This is the arm that carries a dispensing head out over a work bed; 120 a year. Measure from its front end, its mid-plane and the plane of its guide rails.

Two 15 mm profile rails, 660 mm long with M4 screws every 60, the first 31 mm back, lie under it 90 mm apart. Four fixed blocks hold them, in pairs 120 mm apart. At full reach the front pair is 498 mm behind the front end, and the nozzle is 116 mm ahead of it. A 2 kg payload there may bend the arm by 0.05 mm at most.

The arm carries its own ball screw drive, whose axis is 33 mm above the rail plane. The drive's housing is 66 mm wide, is screwed on 35 mm above that axis, and starts 544 mm back. Housing and motor (60 mm square, plugs on top) take 180 mm of length. A head plate bolts to the front with M5 at x ±45, 10.5 and 70.5 mm up. Glue drips are about.

Smaller things hang on the arm too:
- Rear cap: M5 in the head plate's pattern.
- Barrel bracket, left side: M4 at 75 and 100 mm back, 10.5 and 70.5 mm up.
- Cable chain bracket, left side: M4 at 562 and 592 mm back, 70.5 mm up.
- Cover, both sides: M4 at 150 and 520 mm back, 70.5 mm up.
- Sensor amplifier, right side: M3 at 63 mm back and 25 mm up, and at 79 mm back and 59 mm up.
- Two limit sensors under the roof: a lead hole each, 27.8 mm right of the mid-plane, 36 and 508 mm back, and two M3 each, 24.3 and 31.3 mm right, 44 and 500 mm back.
- Earth screw on top: M4, 38 mm left, 578 mm back.
- Drive housing: M5 at x ±24, 576 and 600 mm back.
- 4 mm pins: two for the head plate at x ±20, 73 mm up, and two for the housing on the mid-plane, 572 and 612 mm back.

The drive fills the middle and the rails sit at the sides, so the section is a channel, open below: 110 × 78 mm, with a 10 mm roof and two 20 mm legs. Inside, 70 mm takes the 66 mm housing, which hangs from the roof. The length of 725 mm just covers the drive's 724.

The legs are hollow, with 4 mm walls, but solid for the lowest 17.5 mm, where the rail screws need thread. The second moment is about 2.0 × 10⁶ mm⁴. With 2 kg at 614 mm the arm bends 0.013 mm, well inside 0.05.

The section is constant, so I extrude it in 6063. Milling it from solid would turn over half of the metal into chips and leave the legs solid. The extrusion is not straight enough for rails, so rail seats, the drive's seat and the front face are milled in one holding. A 2.5 mm shoulder aligns the left rail. A notch 22 × 55 mm in the roof's rear end lets the motor's plugs through.

CAD program (CadQuery, mm):

```python
"""Ram."""

import math
import cadquery as cq

SHEET = 1.52
PITCH = {4: 0.7, 5: 0.8}
DOWEL_L = 12
DOWEL_SLIP = 4.02
SIDES = (-1, 1)
Y_GUIDE_W, Y_GUIDE_L, Y_GUIDE_PITCH = 15, 660, 60  # HGR15, HGH15CA
Y_RAIL_SHOULDER = 2.5
HOUSING_BOLTS = [(x, z) for x in (-24, 24) for z in (32, 56)]
HOUSING_DOWELS = [(0, z) for z in (28, 68)]
NUT_HOUSING_W = 54
NUT_HOUSING_L = 40
BUFFER_L = 25
BUFFER_REACH = NUT_HOUSING_L / 2 + BUFFER_L
FLAG_BLADE = (20, 6)
Y_LIMIT_LEAD = 1
SENSOR_HOLES = [(-3.5, 8), (3.5, 8)]
SENSOR_X = NUT_HOUSING_W / 2 + SHEET / 2
Y_STROKE = 450
Y_OVERRUN = 2
Y_SPAN = Y_STROKE + 2 * (Y_OVERRUN + BUFFER_REACH)
Y_RAIL_GAUGE = 90
Y_RAIL_AT = 331
RAM_W, RAM_H, RAM_L, RAM_LEG, RAM_ROOF, RAM_WALL = 110, 78, 725, 20, 10, 4
RAM_PORT_Z, RAM_EARTH = (10.5, 70.5), (-38, 578)
RAM_DOWELS = [(x, RAM_H - RAM_ROOF / 2) for x in (-20, 20)]
COVER_SCREWS = (150, 520)
SIDE_BOLTS = [(y, z) for y in (75, 100) for z in RAM_PORT_Z]
PROBE_HOLES = [(-8, 4), (8, 38)]
AMPLIFIER_AT = (71, 21)
SHELF_SCREWS = [(y, RAM_PORT_Z[1]) for y in (562, 592)]


def about(size, middle=0):
    return middle - size / 2, middle + size / 2


def rail_holes(length, pitch):
    count = math.ceil(length / pitch)
    return [(k - (count - 1) / 2) * pitch for k in range(count)]


def holes(body, face, d, places, depth):
    """Holes from a workplane; a negative depth goes against its normal."""
    return body.cut(face.pushPoints(places).circle(d / 2).extrude(depth))


def tapped(body, face, m, places, depth):
    """Blind threads, with the tap drill four pitches deeper."""
    body = holes(body, face, m, places, depth)
    return holes(body, face, m - PITCH[m], places, depth + math.copysign(4 * PITCH[m], depth))


def dowel_holes(body, face, d, places, way):
    """The pin bottoms in its press hole, and has room in the other."""
    return holes(body, face, d, places, way * (DOWEL_L / 2 + (d == DOWEL_SLIP)))


def ram_section():
    """The extrusion: a roof on two hollow legs, with a shoulder for the left rail."""
    body = (
        cq.Workplane("XZ")
        .center(0, RAM_H / 2)
        .rect(RAM_W, RAM_H)
        .extrude(-RAM_L)
        .edges("|Y and >Z")
        .fillet(1)
    )
    channel = (
        cq.Workplane("XZ")
        .rect(RAM_W - 2 * RAM_LEG, 2 * (RAM_H - RAM_ROOF))
        .extrude(-RAM_L)
        .edges("|Y")
        .fillet(0.5)
    )
    shoulder = (
        cq.Workplane("XY")
        .box((RAM_LEG - Y_GUIDE_W) / 2, RAM_L, Y_RAIL_SHOULDER, centered=False)
        .translate(((Y_GUIDE_W - Y_RAIL_GAUGE) / 2, 0, -Y_RAIL_SHOULDER))
    )
    hollows = (
        cq.Workplane("XZ")
        .pushPoints([(x, sum(RAM_PORT_Z) / 2) for x in about(Y_RAIL_GAUGE)])
        .rect(RAM_LEG - 2 * RAM_WALL, 46)
        .extrude(-RAM_L)
        .edges("|Y")
        .fillet(3)
    )
    return body.cut(channel).union(shoulder).cut(hollows)


side = RAM_W / 2
underside = cq.Workplane("XY")
ceiling = cq.Workplane("XY", origin=(0, 0, RAM_H - RAM_ROOF))
top = cq.Workplane("XY", origin=(0, 0, RAM_H))
front = cq.Workplane("XZ")
back = cq.Workplane("XZ", origin=(0, RAM_L, 0))
left = cq.Workplane("YZ", origin=(-side, 0, 0))
right = cq.Workplane("YZ", origin=(side, 0, 0))

# The two limit sensors, on the face that carries the screw's housing
inset = BUFFER_REACH + Y_LIMIT_LEAD - FLAG_BLADE[0] / 2
limits = [(Y_SPAN - inset, 1), (inset, -1)]
sensors = [(SENSOR_X + s * x, at - s * y) for at, s in limits for x, y in SENSOR_HOLES]
ports = [(x, z) for x in about(Y_RAIL_GAUGE) for z in RAM_PORT_Z]

ram = ram_section()

# way for the motor's plugs
plug_way = (
    cq.Workplane("XY", origin=(0, RAM_L, RAM_H - RAM_ROOF))
    .rect(22, 110)
    .extrude(RAM_ROOF)
    .edges("|Z")
    .fillet(8)
)
ram = ram.cut(plug_way)

rail_screws = [
    (x, Y_RAIL_AT + y) for x in about(Y_RAIL_GAUGE) for y in rail_holes(Y_GUIDE_L, Y_GUIDE_PITCH)
]
ram = tapped(ram, underside, 4, rail_screws, 11.5)
ram = holes(ram, ceiling, 5, [(x, Y_SPAN + z) for x, z in HOUSING_BOLTS], RAM_ROOF)
ram = dowel_holes(ram, ceiling, DOWEL_SLIP, [(x, Y_SPAN + z) for x, z in HOUSING_DOWELS], 1)
ram = dowel_holes(ram, front, DOWEL_SLIP, RAM_DOWELS, -1)
ram = holes(ram, ceiling, 3, sensors, RAM_ROOF)
ram = holes(ram, ceiling, 4.5, [(SENSOR_X, at) for at, _ in limits], RAM_ROOF)
ram = tapped(ram, front, 5, ports, -12)
ram = tapped(ram, back, 5, ports, 12)
for s, face in zip(SIDES, (left, right)):
    ram = tapped(ram, face, 4, [(y, RAM_PORT_Z[1]) for y in COVER_SCREWS], -s * 8)
ram = tapped(ram, left, 4, SIDE_BOLTS + SHELF_SCREWS, 8.5)
ram = tapped(ram, top, 4, [RAM_EARTH], -8)
ram = holes(
    ram, right, 3, [(AMPLIFIER_AT[0] + y, AMPLIFIER_AT[1] + z) for y, z in PROBE_HOLES], -RAM_WALL
)

result = ram
```
